The electronics of a battery vehicle are wired on a bench and then put into the cabinet as one unit. This calls for a plate that carries them.

Positions are from the plate's centre (x, z):
- It enters straight through a door opening that runs from x = -194 to 235 and z = -230 to 230.
- Cabinet standoffs, M6: x = ±180, z = ±208.
- M4 hole patterns: computer 170 × 104 at (-95, 135); traction amplifier 150 × 124 at (-105, -125); steering amplifier 68 × 124 at (28, -125); contactor, 90 upright, at (96, -125); fuse block, 110 upright, at (156, -125); DIN rail, 340 across, at (0, 13).
- Circuit board on M3 pillars: 150 × 90 at (100, 135).
- The units weigh 8 kg. Jolts reach 3 g.
- It must spread the amplifiers' heat and earth their cases.
- The earth lead from the hull reaches the plate's front at (-160, -207).
- 60 a year.

Heat, earthing and threads all point to a thick, bare metal plate. I take 6 mm aluminium 5052, laser cut and tapped. Steel would conduct the amplifiers' heat less well and weigh nearly three times as much. Paint would insulate the cases, so the plate stays uncoated.

The size follows the door: 384 × 440 mm. Going straight in, it clears the opening by 2 mm on the left and by 10 above and below, so the wired plate needs no tilting.

Eighteen M4 threads hold the units and the rail, and four M3 threads the board's pillars. In 6 mm of aluminium an M4 thread is 1.5 diameters long, so neither nuts nor inserts are needed. A unit can be changed from the front with the plate in place.

A nineteenth M4 thread, right through at (-160, -207), takes the earth lead's screw. With threads for the units and the rail alone, the plate would have nowhere to screw the lead on, and wouldn't earth the cases as it must.

Four 6.6 mm holes take M6 screws into the standoffs. With the plate's own 2.7 kg, a 3 g jolt puts about 80 N on each.

CAD program (CadQuery, mm):

```python
"""Backplate. It spreads the amplifiers' heat. Its front lies on y = 0, its centre at x = 0, z = 607."""

import cadquery as cq

SIDES = (1, -1)
PASS = {3: 3.4, 4: 4.5, 5: 5.5, 6: 6.6, 8: 9, 10: 11, 12: 13.5}
PLATE_T = 6
DOOR_Z = 607
BACKPLATE = (384, 440)
BACKPLATE_BOLTS = [(x, DOOR_Z + z) for x in (-180, 180) for z in (-208, 208)]
EARTH_LEAD_AT = (-160, DOOR_Z - 207)
UNITS = {"computer": ((-95, 742), (170, 104)), "traction": ((-105, 482), (150, 124)), "steering": ((28, 482), (68, 124)),
         "contactor": ((96, 482), (0, 90)), "fuses": ((156, 482), (0, 110)), "rail": ((0, 620), (340, 0)), "board": ((100, 742), (150, 90))}


def grid(dx, dy, centre=(0, 0)):
    return sorted({(centre[0] + a * dx / 2, centre[1] + b * dy / 2) for a in SIDES for b in SIDES})


def unit_bolts(name):
    return grid(*UNITS[name][1], UNITS[name][0])


result = (
    cq.Workplane("XZ")
    .pushPoints([(0, DOOR_Z)])
    .rect(*BACKPLATE)
    .extrude(-PLATE_T)
    .edges("|Y")
    .fillet(6)
    .copyWorkplane(cq.Workplane("XZ"))
    .pushPoints(BACKPLATE_BOLTS)
    .hole(PASS[6])
    .pushPoints([q for name in UNITS if name != "board" for q in unit_bolts(name)])
    .hole(4)
    .pushPoints(unit_bolts("board"))
    .hole(3)
    .pushPoints([EARTH_LEAD_AT])
    .hole(4)  # M4 thread for the earth lead from the hull
)
```
